We need a holder for a 6901 2RS ball bearing (12 x 24 x 6, sealed on both sides), used at three shaft ends on a tracked washing robot, so 600 a year. It sits on the inner face of a plate 5 or 8 thick, which has a hole of 20 on the shaft's axis and a clear M5 hole 17 from it; the screw comes from outside.

The plate is fitted last, so the holder must slide over a bearing already pressed on its shaft. The bearing's inboard face lies 11.2 to 11.5 from the plate, and the 12 mm shaft ends up to 4 beyond the plate's inner face. At the tracks the belt pulls with up to 1 kN across the axis. Spray and grit are normal. Keep within 46 across: at the tracks a cover's sheet lies on the same face of the plate, 24 from the axis.

The radial kilonewton should go into the plate through a fit, not a screw. So the cup has a spigot of 19.95, 5 long, for the hole of 20. The pressure there is about 1,000 / (20 x 5) = 10 MPa, easy for 6061. One tapped M5 hole at 17 keeps the cup seated and stops it turning. The bearing's middle lies 8.2 inboard of the plate and the spigot's 2.5 inside it, so the pull also tips the cup, with 1,000 x 10.7 = 10,700 N mm. At the tracks the screw lies on the side that the belt pulls toward, only 4.5 from the edge on which the cup would tip, so it must hold 10,700 / 4.5 = 2.4 kN. Tightened to 4 N m, an M5 clamps with about 4,000 / (0.2 x 5) = 4 kN, which is enough.

The seat is 24.01, a sliding fit, because the bearing is already on its shaft when the plate closes. The cup is 11 deep and the seat 6, so the bearing keeps 0.2 to 0.5 of end float. Behind the seat a recess of 19 clears the inner ring, and a bore of 14 lets the shaft end through.

An outside diameter of 44 leaves 2.5 mm of metal on both sides of the thread. The cup is round throughout, so it is turned from both sides, then drilled and tapped in a jig.

The part in OpenSCAD (millimetres):

```openscad
// Bearing cup. Held on the inside of a plate by a spigot and one screw, it slides over the 6901 bearing of a drive shaft or of the brush's idle end.

$fn = 96;

PILOT = 0.05;
SEAT_PLAY = 0.01;
BEARING_6901 = [12, 24, 6];  // bore, outside, width
CUP_D = 44;
CUP_L = 11;
CUP_SPIGOT_D = 20;
CUP_SPIGOT = 5;
CUP_SCREW_R = 17;
eps = 0.01;

bore = BEARING_6901[0];
outside = BEARING_6901[1];
width = BEARING_6901[2];
seat = outside + SEAT_PLAY;
spigot = CUP_SPIGOT_D - PILOT;
floor_z = width - CUP_L;

// The point at a distance from a on the way to b.
function toward(a, b, distance) = a + distance * (b - a) / norm(b - a);

// A round piece whose half section runs through corners [diameter, z] or [diameter, z, chamfer].
module turned(corners) {
    n = len(corners);
    p = [for (c = corners) [c[0] / 2, c[1]]];
    rotate_extrude()
        polygon([
            for (i = [0 : n - 1])
                each len(corners[i]) == 3
                    ? [toward(p[i], p[(i + n - 1) % n], corners[i][2]),
                       toward(p[i], p[(i + 1) % n], corners[i][2])]
                    : [p[i]]
        ]);
}

difference() {
    turned([
        [seat, -CUP_L, 0.5],
        [CUP_D, -CUP_L, 0.5],
        [CUP_D, 0, 0.5],
        [spigot, 0],
        [spigot, CUP_SPIGOT, 0.5],
        [bore + 2, CUP_SPIGOT],
        [bore + 2, floor_z + 2],
        [outside - 5, floor_z + 2],
        [outside - 5, floor_z],
        [seat, floor_z]
    ]);
    translate([-CUP_SCREW_R, 0, -CUP_L - eps])
        cylinder(d = 5, h = CUP_L + 2 * eps);
}
```
